Keep a small spur gear and its key from sliding off a motor shaft inside a greased gearbox.

- The gear's end face is the datum. Its bore is 14 mm, and its keyway reaches 9.3 mm from the axis.
- The shaft ends 5 mm below the datum and has an M4 thread on its axis.
- An M4 button-head screw, head 7.6 mm, pulls this piece against the gear. It is held by thread locker and tightened to about 500 N.
- Spur teeth give no thrust, so only vibration acts along the shaft, up to 3,400 rpm.
- The teeth start at a 41 mm root circle, and the piece must stay inside it.
- Needed: 300 a year.

A plain disc does this. At 22 mm across it overlaps the bore by 4 mm all round and covers the end of the keyway by 1.7 mm, so the key can't creep out. It stays far inside the 41 mm root circle.

The hole is 4.5 mm, for the M4 screw. The shaft ends short, so the disc bridges the bore between the screw head and the gear. With 500 N over that 3.2 mm span, a 1.5 mm thickness sees about 200 MPa at the hole's edge, within the 235 MPa yield of S235. A fully tightened M4 would dish it, so the thread locker has to hold the screw, not its tension.

It is laser cut from sheet, deburred so that no burr gets into the grease, and blackened.

The model, in FreeCAD:

```python
"""End washer."""

import FreeCAD as App
import Part
from FreeCAD import Vector

CLEAR = {3: 3.4, 4: 4.5, 5: 5.5, 6: 6.6, 8: 9, 10: 11, 12: 13.5, 16: 18}
PULLEY_FLANGE_T = 1.5
END_WASHER_D = 22
outside = END_WASHER_D
bore = CLEAR[4]
thickness = PULLEY_FLANGE_T

washer = Part.makeCylinder(outside / 2, thickness)
result = washer.cut(Part.makeCylinder(bore / 2, thickness + 2, Vector(0, 0, -1)))

Part.show(result)
```
